The face of a driverless truck is a glossy black panel with two lit windows. It lies in a sunken field of the plastic body, framed by a light strip. Heights are from the floor, widths from the middle, in mm.

- The field's floor is upright to about 1,360, then leans back along a brow 40 degrees from level. The knee is rounded at 16.
- The strip's inner edge runs through (±74, 856), (±144, 838), (±219, 838), (±246, 889) and (±272, 1,288), with rounded corners. Above it the field is open to ±274.
- On the brow a top cover ends about 85 up from the knee.
- Two lenses, 199.4 × 104.4 with corners of 7.4, are centred at (±118, 1,260) and sit flush in the panel.
- It must look deep black and survive wiping. No load. 300 a year, without a large mould.

Black acrylic gives the gloss without paint. At 300 a year a panel over half a metre high doesn't earn a mould, so it is cut by laser from 4 mm sheet and bent once, hot, over a simple form.

The bend is 50 degrees, with 14 mm outside and so 10 mm inside. That is sharper than the field's 16 mm knee, so the panel stands clear of it and both flats can be glued down.

The lower outline repeats the light strip's inner edge 1 mm further in, including the raised middle. That leaves a gap along the bottom; up the sides it narrows to nothing at the strip's ends. Above the strip the sides run straight at ±273 mm, and the upper edge stops short of the top cover.

Each window is 200 × 105 mm with 8 mm corners, 0.3 mm clear of its lens along the sides and just under 0.2 mm at the corners. The lenses are cut from sheet of the same 4 mm, so they come out flush.

The part in OpenSCAD (millimetres):

```openscad
// Fascia. Its section lies in x and y: x runs out toward the front, y is the height from the floor, and z is the width from the middle.

$fn = 240;
eps = 0.01;

SIDES = [-1, 1];
BODY_FRONT = 460;
BODY_TOP = 1488;
DRAFT = 3;
BROW = 40;
KNEE_X = 320;
WELL_DEEP = 18;
WELL_HALF = [[70, 821, 150], [140, 803, 150], [240, 803, 70], [280, 880, 70], [308, 1305, 12]];
GLOW_IN = 9;
GLOW_W = 26;
FASCIA_T = 4;
FASCIA_Y = 273;
BROW_SPLIT = 85;
GLUE = 0.2;
FASCIA_BEND = 14;
EYE_Y = 118;
EYE_Z = 1260;
EYE = [200, 105, 8];  // width, height, corner radius


function towards(degrees) = [cos(degrees), sin(degrees)];
function xy(corner) = [corner.x, corner.y];
function unit(v) = v / norm(v);
function cross_z(a, b) = a.x * b.y - a.y * b.x;
function reversed(list) = [for (k = [len(list) - 1 : -1 : 0]) list[k]];

// The mirror images in u, in reverse order.
function mirrored(half) = [for (c = reversed(half)) [-c.x, c.y, c.z]];

// Corners and their mirror images in u.
function both_u(half) = concat(half, mirrored(half));

// The same corners, moved to the left of their way.
function inset(corners, by, closed = true) = [
    for (k = [0 : len(corners) - 1])
        let (
            n = len(corners),
            p = xy(corners[k]),
            r = corners[k].z,
            before = unit(p - xy(corners[(k + n - 1) % n])),
            after = unit(xy(corners[(k + 1) % n]) - p),
            come = !closed && k == 0 ? after : before,
            go = !closed && k == n - 1 ? before : after,
            step = [-come.y - go.y, come.x + go.x] * by / (1 + come * go)
        )
        [p.x + step.x, p.y + step.y, r == 0 ? 0 : r - sign(cross_z(come, go)) * by]
];

// The points of one rounded corner at p, between the directions come and go.
function arc(p, come, go, r) =
    let (
        turn = atan2(cross_z(come, go), come * go),
        side = sign(turn),
        start = p - come * r * tan(abs(turn) / 2),
        centre = start + side * r * [-come.y, come.x],
        from = atan2(-side * come.x, side * come.y),
        steps = ceil($fn * abs(turn) / 360)
    )
    [for (i = [0 : steps]) centre + r * towards(from + turn * i / steps)];

// A face with these corners, each rounded by its radius.
module outline(corners) {
    n = len(corners);
    polygon([
        for (k = [0 : n - 1])
            let (
                p = xy(corners[k]),
                come = unit(p - xy(corners[(k + n - 1) % n])),
                go = unit(xy(corners[(k + 1) % n]) - p),
                r = corners[k].z
            )
            each (r == 0 ? [p] : arc(p, come, go, r))
    ]);
}

// The section of a bent sheet whose outside follows the path.
module strip(path, thickness) {
    outline(concat(path, reversed(inset(path, thickness, closed = false))));
}


TOOL_X = 150;  // the body's side view begins behind and below the panel
TOOL_Z = 250;
WELL_U = concat(mirrored(WELL_HALF), WELL_HALF);

// The body seen from the side, as far as that x.
function body_side(front) =
    let (back = TOOL_X - 50)
    [
        [back, TOOL_Z, 0],
        [front, TOOL_Z, 0],
        [front, BODY_TOP - (front - KNEE_X) * tan(BROW), 34],
        [KNEE_X, BODY_TOP, 40],
        [back, BODY_TOP + (KNEE_X - back) * tan(DRAFT), 0]
    ];

// The point [x, y] so deep under the brow and so far down from the brow's upper end.
function on_brow(depth, down) =
    xy(inset(body_side(BODY_FRONT), depth)[3]) + towards(-BROW) * down;

FASCIA_DEPTH = WELL_DEEP - FASCIA_T - GLUE;
FASCIA_FRONT = BODY_FRONT - FASCIA_DEPTH;
FASCIA_EDGE = inset(WELL_U, GLOW_IN + GLOW_W + 1, closed = false);
FASCIA_CORNER = inset(body_side(BODY_FRONT), FASCIA_DEPTH)[2];
FASCIA_TOP = on_brow(FASCIA_DEPTH, BROW_SPLIT + 2);
FASCIA_PATH = [
    [FASCIA_FRONT, min([for (c = FASCIA_EDGE) c.y]) - eps, 0],
    [FASCIA_CORNER.x, FASCIA_CORNER.y, FASCIA_BEND],
    [FASCIA_TOP.x, FASCIA_TOP.y, 0]
];
EYES = [for (side = SIDES) [side * EYE_Y, EYE_Z]];

// Stands a front view up at that x, with its thickness along x.
module front(x) {
    translate([x, 0, 0])
        rotate([0, 90, 0])
            children();
}

module front_view() {
    outline(both_u(concat(
        [for (k = [len(WELL_HALF) : len(FASCIA_EDGE) - 2]) FASCIA_EDGE[k]],
        [[FASCIA_Y, WELL_HALF[len(WELL_HALF) - 1].y, 0], [FASCIA_Y, BODY_TOP, 0]]
    )));
}

module eye() {
    offset(r = EYE[2])
        square([EYE[0] - 2 * EYE[2], EYE[1] - 2 * EYE[2]], center = true);
}

module fascia() {
    difference() {
        intersection() {
            linear_extrude(height = 2 * (FASCIA_Y + eps), center = true)
                strip(FASCIA_PATH, FASCIA_T);
            front(FASCIA_FRONT)
                linear_extrude(height = 300, center = true)
                    front_view();
        }
        front(FASCIA_FRONT - FASCIA_T - eps)
            linear_extrude(height = FASCIA_T + 2 * eps)
                for (at = EYES)
                    translate(at)
                        eye();
    }
}

fascia();
```
